- Clamps the right side of a padded hip belt to a stiff plate behind it, on a worn machine whose weight rests on the hips.
- Datum: the belt's vertical middle plane. Two M5 button-head screws run straight fore and aft, 112 mm to the right of it and 44 mm apart in height.
- The belt's inner face is part of an ellipse, with half-axes of 222 × 136 mm at the upper screw and 228 × 138 mm at the lower.
- Each screw enters a boss 12 mm across, whose end lies 0.8 mm below the belt's inner face, in a 14.2 mm hole through the pad.
- At that face, cushions begin 18 mm inboard and 16 mm outboard of the screws. They stand 12 mm above it. Nothing may reach the wearer.
- Eight such screws share about 184 N, so this pair takes 46 N.
- Sweat and body warmth; 3,000 a year.

The load is small. The task is to spread two screws over soft padding without the wearer feeling them. A flat washer would dig in, because the belt slopes by about 20° here.

I mould a strip of PA6-GF30, 4 mm thick, that follows the belt's curve. It is 24 mm wide, which leaves 6 mm to the inboard cushion and 4 mm to the outboard one, and 68 mm long with round ends. Less the two bosses, that gives about 1,250 mm² on the pad.

The screws stay straight while the plate slopes, so each gets its own level seat, sunk into the face in a well 10.2 mm across at its floor. Under each head 2.8 mm of plastic remain. On the other side a 14 mm boss reaches down to the rear plate's boss, so the screw clamps plastic on plastic and the pad can't loosen it.

One side of each head still stands out of the sloping face, but well below the cushions.

The model, in CadQuery:

```python
"""Right outer plate."""

import math
import cadquery as cq

BELT_MIDDLE = -125
BELT_END = -105
BELT_T = 7
BELT_HOOPS = [(0, 249, 149), (215, 221, 141)]  # z, half width and half depth of the belt's outside
OUTER_SCREWS = [(-112, 152), (-112, 108)]
PLATE_T = 4
OUTER_PLATE_W = 24


def hoop(depth):
    """All that lies more than so deep inside the belt's outer face."""
    (z0, a0, b0), (z1, a1, b1) = BELT_HOOPS
    return (
        cq.Workplane("XY", origin=(0, BELT_MIDDLE, z0))
        .ellipse(a0 - depth, b0 - depth)
        .workplane(offset=z1 - z0)
        .ellipse(a1 - depth, b1 - depth)
        .loft(ruled=True)
    )


def belt_y(x, z, depth):
    (z0, a0, b0), (z1, a1, b1) = BELT_HOOPS
    a, b = (p + (q - p) * (z - z0) / (z1 - z0) - depth for p, q in ((a0, a1), (b0, b1)))
    return BELT_MIDDLE + b * math.sqrt(1 - (x / a) ** 2)


BELT_POSTS = [
    (x, z, round(belt_y(x, z, BELT_T + PLATE_T) + 2.2, 1), round(belt_y(x, z, BELT_T) - 0.2, 1) + 1)
    for x, z in OUTER_SCREWS
]

(x0, top), (_, bottom) = OUTER_SCREWS
plate = (
    cq.Workplane("ZX", origin=(x0, BELT_END, (top + bottom) / 2))
    .slot2D(top - bottom + OUTER_PLATE_W, OUTER_PLATE_W)
    .extrude(40 - BELT_END)
    .intersect(hoop(BELT_T + 0.05))
    .cut(hoop(BELT_T + PLATE_T))
)

for x, z, seat, y in BELT_POSTS:
    post = (
        cq.Workplane("ZX", origin=(x, seat - 2, z))
        .circle(14 / 2)
        .extrude(y - seat + 2, taper=1)
        .cut(hoop(BELT_T + 2))
    )
    head = cq.Workplane("ZX", origin=(x, seat - 8, z)).circle(10.8 / 2).extrude(8, taper=2)
    recess = cq.Workplane("XZ", origin=(x, y + 6, z)).circle(12.4 / 2).extrude(6, taper=1)
    bore = cq.Workplane("ZX", origin=(x, seat - 1, z)).circle(5.4 / 2).extrude(y - seat + 2)
    plate = plate.union(post).cut(head).cut(recess).cut(bore)

result = plate
```
